We need a hand-operated lock for the folding arms of a spraying drone. It closes over the joint and makes the arm act as one piece. Take the joint's butt faces as datum, x outboard.

Both halves are bare aluminium. The inner half carries a trapezoidal thread, 39 × 3 mm with a thread angle of 30°, from x = −27 to −18, and is at most 36 mm in diameter from there to the butt face. The outer half is 36 mm to x = 4, falls at 45° to 34 mm at x = 5, and stays 34 mm to x = 41. An O-ring of 1.5 mm cord sits at x = 7 to 9 on a 31.8 mm floor.

To fold, the lock must slide outboard until it is clear of the butt faces. In flight the rotor lifts with up to 118 N at x = 348. Expect mud, spray mix and thousands of openings. Six per drone, 720 a year.

The sleeve is turned from 6061 and hard anodised, 0.03 mm thick, with all sizes holding after coating. Left bare, it would gall on the inner half's bare thread and could seize there. The thread is to be kept greased. Thousands of openings on a gritty thread will still wear it, the inner half's bare side first, so its life is to be tested.

It is 38 mm long and 42 mm outside. A wet or muddy hand slips on a plain cylinder and may leave the lock half tight, so a straight knurl of 1 mm pitch, 0.4 mm deep, is cut from the outboard chamfer to x = −9. There it is clear of the thread relief, and leaves a wall of at least 2.5 mm. The thread pulls from the inner half, and a 45° cone inside presses the outer half's shoulder home. The thinnest section is the thread relief, 39.6 mm inside. Carrying all the bending alone, it would see 118 × 363.5 / 1,525 = 28 MPa.

The 36.1 mm bore slides over both halves. The lip closes to 34.2 mm, which squeezes the O-ring by 20%, so the ring keeps water out at the outboard end and brakes the sleeve against shaking loose. The inboard end has no seal: water and spray mix can creep along the thread to the butt faces, so whatever runs inside the joint must stand them. A lead-in of 15° takes the ring without cutting it. The thread runs out in a ramp, so that no turn ends as a thin fin. Slid 33 mm outboard, the sleeve clears the butt faces by 6 mm.

The model, in build123d:

```python
"""Lock sleeve, hard anodised 0.03 mm thick; all sizes hold after coating."""

import math
from build123d import *

EDGE = 0.5  # chamfer of the outer edge at the thread's end


def tan(degrees):
    return math.tan(math.radians(degrees))


HINGE_D = 36
LOCK_PITCH = 3
LOCK_FROM = -27
LOCK_NUT_ROOT = 39.3
LOCK_TIP = 1.2
LOCK_FLANK = 15
LOCK_RUN_OUT = 3  # length of the ramp of 30 degrees in which the thread ends
LOCK_DRAW = 0.18  # screwed tight on its cone, the sleeve has taken up half the thread's backlash
RAMP, RAMP_RISE = 1.5, 0.8  # length of the bore's two ramps, and rise of the one beside the relief, which keeps the bore from catching as it slides
CONE_AT = 4
SLEEVE_D = 42
SLEEVE_END = 11
SLEEVE_BORE = 36.1
SLEEVE_LIP = 34.2
SLEEVE_LEAD_IN = 35
SLEEVE_RELIEF = (39.6, -15.5, -11)
KNURLS, KNURL_FROM, KNURL_DEEP = 132, -9, 0.4  # grooves at a pitch of 1 mm; they stay clear of the thin relief
SLEEVE_OUT = [(SLEEVE_D / 2 - EDGE, LOCK_FROM), (SLEEVE_D / 2, LOCK_FROM + EDGE), (SLEEVE_D / 2, SLEEVE_END - 2), (SLEEVE_D / 2 - 2, SLEEVE_END)]
SLEEVE_CONE_END = CONE_AT + (HINGE_D - SLEEVE_LEAD_IN) / 2  # from here a lead-in of 15 degrees takes the O-ring
SLEEVE_IN = [(SLEEVE_RELIEF[0] / 2, LOCK_FROM), (SLEEVE_BORE / 2, LOCK_FROM + (SLEEVE_RELIEF[0] - SLEEVE_BORE) / 2),
             (SLEEVE_BORE / 2, SLEEVE_RELIEF[1] - LOCK_RUN_OUT), (SLEEVE_RELIEF[0] / 2, SLEEVE_RELIEF[1]),
             (SLEEVE_RELIEF[0] / 2, SLEEVE_RELIEF[2]), (SLEEVE_BORE / 2 + RAMP_RISE, SLEEVE_RELIEF[2]), (SLEEVE_BORE / 2, SLEEVE_RELIEF[2] + RAMP),
             (SLEEVE_BORE / 2, CONE_AT - (SLEEVE_BORE - HINGE_D) / 2), (SLEEVE_LEAD_IN / 2, SLEEVE_CONE_END), (SLEEVE_LIP / 2, SLEEVE_CONE_END + RAMP), (SLEEVE_LIP / 2, SLEEVE_END)]


def half_section(outside, inside=(), axis=Axis.Z):
    """The section of a turned piece from its (radius, length) points, both lists running the same way."""
    core = list(inside) or [(0, outside[0][1]), (0, outside[-1][1])]
    if core[0][1] != outside[0][1]:
        core = [(0, outside[0][1]), *core]
    if core[-1][1] != outside[-1][1]:
        core.append((0, outside[-1][1]))
    points = [*outside, *reversed(core)]
    with BuildSketch(Plane.XZ if axis == Axis.Z else Plane.XY) as section:
        Polygon(*(points if axis == Axis.Z else [(a, r) for r, a in reversed(points)]), align=None)
    return section.sketch


ALONG_X = Rot(0, 90, 0)


def lock_groove(root, depth):
    """One turn of the lock thread's groove from x = 0, with its floor at that diameter; a negative depth for the nut's."""
    r, mouth = root / 2, LOCK_TIP / 2 + abs(depth) * tan(LOCK_FLANK)
    with BuildPart() as groove:
        with BuildLine() as path:
            Helix(LOCK_PITCH, LOCK_PITCH, r)
        with BuildSketch(Plane.XZ):
            Polygon((r, LOCK_TIP / 2), (r, -LOCK_TIP / 2), (r + depth, -mouth), (r + depth, mouth), align=None)
        sweep(path=path.line, is_frenet=True)
    return ALONG_X * groove.part


turn = lock_groove(LOCK_NUT_ROOT, -2)
with BuildPart() as sleeve:
    revolve(half_section(SLEEVE_OUT, SLEEVE_IN, Axis.X), Axis.X)
    for n in range(-1, 4):
        add(Pos(LOCK_FROM + LOCK_DRAW + n * LOCK_PITCH, 0) * turn, mode=Mode.SUBTRACT)
    with BuildSketch(Plane.YZ.offset(KNURL_FROM)):  # the knurl's grooves, of 90 degrees, run out through the end's chamfer
        with PolarLocations(SLEEVE_D / 2, KNURLS, 180 / KNURLS):
            Rectangle(math.sqrt(2) * KNURL_DEEP, math.sqrt(2) * KNURL_DEEP, rotation=45)
    extrude(amount=SLEEVE_END - KNURL_FROM, mode=Mode.SUBTRACT)

result = sleeve.part
```
